- Keeps two ball bearings apart on a robot's front wheel axle: 17 x 35 x 10 mm on one side, 17 x 40 x 12 on the other.
- The facing sides of their inner rings are 12.8 mm apart. The spacer may touch the inner rings only, which reach out to about 22.5 mm diameter.
- It lies in a 35 mm bore that stands still, while the spacer turns with the axle.
- Assembly: both bearings and the spacer are in the housing before the 17 mm axle is pushed through. Nobody can reach the spacer by then. The axle's leading edge has a 0.5 mm chamfer.
- An end screw clamps the stack with about 4 kN.
- Sealed from dust by the bearings. 1,000 a year.

A plain tube would do for the clamping, but it would drop to the bottom of the housing and block the axle. So the spacer has a thick body of 34.4 mm in the 35 mm bore. It can sink only 0.3 mm off the axis, and a 0.5 mm lead-in at each end of its own bore catches that.

At both ends a nose 22 mm across and 1.5 mm long bears on the inner rings and keeps the body away from the outer ones. The clamp of 4 kN on about 123 mm² of nose is 33 MPa, easy for 6061 aluminium.

The piece is round throughout, so it is turned and bored from bar, then faced to 12.8 mm, the one length that matters. The bore is 17.1 mm, free on the axle.

The part in build123d (millimetres):

```python
"""Front spacer."""

from build123d import *

KINGPIN_X = 163
LEAD_IN = 0.5
KNUCKLE_OUT = 47
SPACER_NOSE, SPACER_PLAY = 1.5, 0.6  # a spacer between bearings is so much smaller than their housing
STUB_D = 17
INBOARD_BEARING, OUTBOARD_BEARING = (STUB_D, 35, 10), (STUB_D, 40, 12)  # 6003-2RS and 6203-2RS
INBOARD_SEAT = 35
END_FLOAT = 0.2  # between the bearings and their cover, which must not load the balls
KNUCKLE_FACE = KINGPIN_X + KNUCKLE_OUT
FRONT_BEARINGS = (KNUCKLE_FACE - INBOARD_SEAT, KNUCKLE_FACE - END_FLOAT - OUTBOARD_BEARING[2])
FRONT_SLEEVE_BORE = 17.1
FRONT_NOSE_D = 22
UP = (Align.CENTER, Align.CENTER, Align.MIN)
DOWN = (Align.CENTER, Align.CENTER, Align.MAX)


def seat(plane, d, depth):
    """A bore with its lead-in, entering the plane against its normal."""
    with Locations(plane):
        Cylinder(d / 2, depth, align=DOWN, mode=Mode.SUBTRACT)
        Cone(d / 2 - LEAD_IN, d / 2 + LEAD_IN, 2 * LEAD_IN, align=DOWN, mode=Mode.SUBTRACT)


def led_in(d, length):
    """A bore along z through a turned piece, with a lead-in at both ends."""
    for end in (Plane.XY.offset(length), -Plane.XY):
        seat(end, d, length)


FRONT_SPACER_L = FRONT_BEARINGS[1] - FRONT_BEARINGS[0] - INBOARD_BEARING[2]
nose = FRONT_NOSE_D
housing = INBOARD_BEARING[1]
bore = FRONT_SLEEVE_BORE
length = FRONT_SPACER_L

with BuildPart() as part:
    Cylinder(nose / 2, length, align=UP)
    with Locations((0, 0, SPACER_NOSE)):
        Cylinder((housing - SPACER_PLAY) / 2, length - 2 * SPACER_NOSE, align=UP)
    led_in(bore, length)

result = part.part
```
